- The load-bearing core of a waiter robot's arm, hidden in plastic shells. 240 a year.
- Datum: the elbow's corner, where the upright and the level centreline meet.
- Shoulder: the upper end is clamped in a 20.1 mm bore, 26 mm deep, whose stop is 260 above the datum.
- Tray: two 12 mm round steel nuts are fixed into it from below for good, 210 and 330 ahead of the datum.
- Shells: a 20.4 mm hole at the upper arm's top and another at the wrist, 394 ahead. At the elbow, a hollow ball of 98 mm bore, centred 12 above the datum, is threaded over the bend.
- Load: 200 N down on the hand, 428 ahead, together with 73.6 N from the tray, 270 ahead.

The moment at the shoulder is 200 × 0.428 + 73.6 × 0.27 = 105 N m, and it stays the same all the way down the upright leg. A 20 × 2.5 mm tube has a section modulus of 537 mm³ and sees 196 MPa, a factor of 1.8 in S355. The inside of the bend sees about a fifth more, which leaves 1.5. A 16 × 2 mm tube would see 384 MPa and bend for good.

One bend makes the whole arm, with no weld at the elbow, where the moment is full. Its 40 mm radius is twice the diameter and stays inside the ball. The level leg runs 410 mm, past the wrist and into the hand, so a guest's weight reaches steel soon.

The nuts' holes, 12.2 mm, go through the lower wall only, so each nut stops against the upper wall. Even with no help from the nut, the inner hole's section sees about 200 MPa, much the same as at the shoulder.

The model, in build123d:

```python
"""Arm tube. The stiffener that carries the tray's load; its origin is the elbow's corner."""

from build123d import *

FOREARM_Z = 951
TRAY_Y = -270
TRAY_PITCH = 120
BOSS_YS = (TRAY_Y - TRAY_PITCH / 2, TRAY_Y + TRAY_PITCH / 2)
TUBE_NUT_D = 12
BAR_Z = 1185
BAR_SOCKET = 26
TUBE_D = 20
TUBE_WALL = 2.5
TUBE_BEND_R = 40
TUBE_DROP, TUBE_REACH = BAR_Z + BAR_SOCKET - FOREARM_Z, 410
DOWN = (Align.CENTER, Align.CENTER, Align.MAX)
WELD_PLAY = 0.2

with BuildPart() as tube:
    with BuildLine():
        FilletPolyline((0, 0, TUBE_DROP), (0, 0, 0), (0, -TUBE_REACH, 0), radius=TUBE_BEND_R)
    with BuildSketch(Plane.XY.offset(TUBE_DROP)):
        Circle(TUBE_D / 2)
        Circle(TUBE_D / 2 - TUBE_WALL, mode=Mode.SUBTRACT)
    sweep()
    with Locations(*[(0, y, 0) for y in BOSS_YS]):
        Cylinder((TUBE_NUT_D + WELD_PLAY) / 2, TUBE_D, align=DOWN, mode=Mode.SUBTRACT)  # for the tube nuts

result = tube.part
```
